Chain sheaves hang under the top plate of a lift mast, each on a pin between two lugs. Design the lug.

- Pin: 30 mm, its axis 85 mm below the top plate's underside.
- The top plate reaches 60 mm to one side of the pin and 105 mm to the other.
- The two lugs of a pair stand 74 mm apart, face to face.
- An axle holder locks the pin from the outside. It lies on the side where the plate reaches 60 mm. Its two M8 screws are 36 mm apart, up and down, on a line 21.3 mm from the pin's axis.
- Both chain strands pull straight down, 16 kN together. They run off-centre, so the nearer lug takes about 11 kN.
- The load comes and goes with every lift.

We need 48 a year.

The lug is a hanging tab in tension, so a flat plate welded to the top plate is enough: S355, 20 mm thick, laser-cut.

The pin and its holder set the size more than the stress does. At the pin the plate is 83 mm wide, which leaves steel beside the holder's screws. The net section sees 11,000 / (53 × 20) = 10 MPa, and the pin presses with 11,000 / (30 × 20) = 18 MPa. Such low figures suit a load that repeats with every lift.

The foot widens to 100 mm, 50 each way from the pin, so that the weld is long and still ends 10 mm inside the top plate's nearer edge. The lower corners are rounded.

The M8 threads are tapped before welding. The 30 mm hole is reamed through both lugs afterwards, so that the pin goes in straight.

The model, in CadQuery:

```python
"""Sheave lug, about the pin's axis and the plate's middle plane. The foot lies at -x, so -x is up; the axle holder's side is -y."""

import cadquery as cq

AXLE_HOLDER, AXLE_HOLDER_SCREWS, AXLE_HOLDER_BITE = (60, 20, 5), (-18, 18), 4  # DIN 15058: it lies in a slot of a plain pin and holds it from one side, whatever the grip
SLOT_PLAY = 0.3
WALL = 25
MAST_TOP = 2250
SHEAVE_Z = 2140
SHEAVE_LUG = 20
EYE_R = {20: 20, 30: 36}


def holder_offset(d):
    """From a pin's axis to the middle of its axle holder."""
    return d / 2 - AXLE_HOLDER_BITE + SLOT_PLAY + AXLE_HOLDER[1] / 2


d = 30
reach = MAST_TOP - WALL - SHEAVE_Z
foot = 100
t = SHEAVE_LUG

r = EYE_R[d] + 2
plate = (
    cq.Workplane("XY")
    .polyline([(-reach, -foot / 2), (r, -r), (r, r), (-reach, foot / 2)])
    .close()
    .extrude(t / 2, both=True)
    .edges("|Z and >X")
    .fillet(r * 0.8)
    .faces(">Z")
    .workplane(origin=(0, 0, 0))
    .hole(d)
    .pushPoints([(x, -holder_offset(d)) for x in AXLE_HOLDER_SCREWS])
    .hole(8)
)

result = plate
```
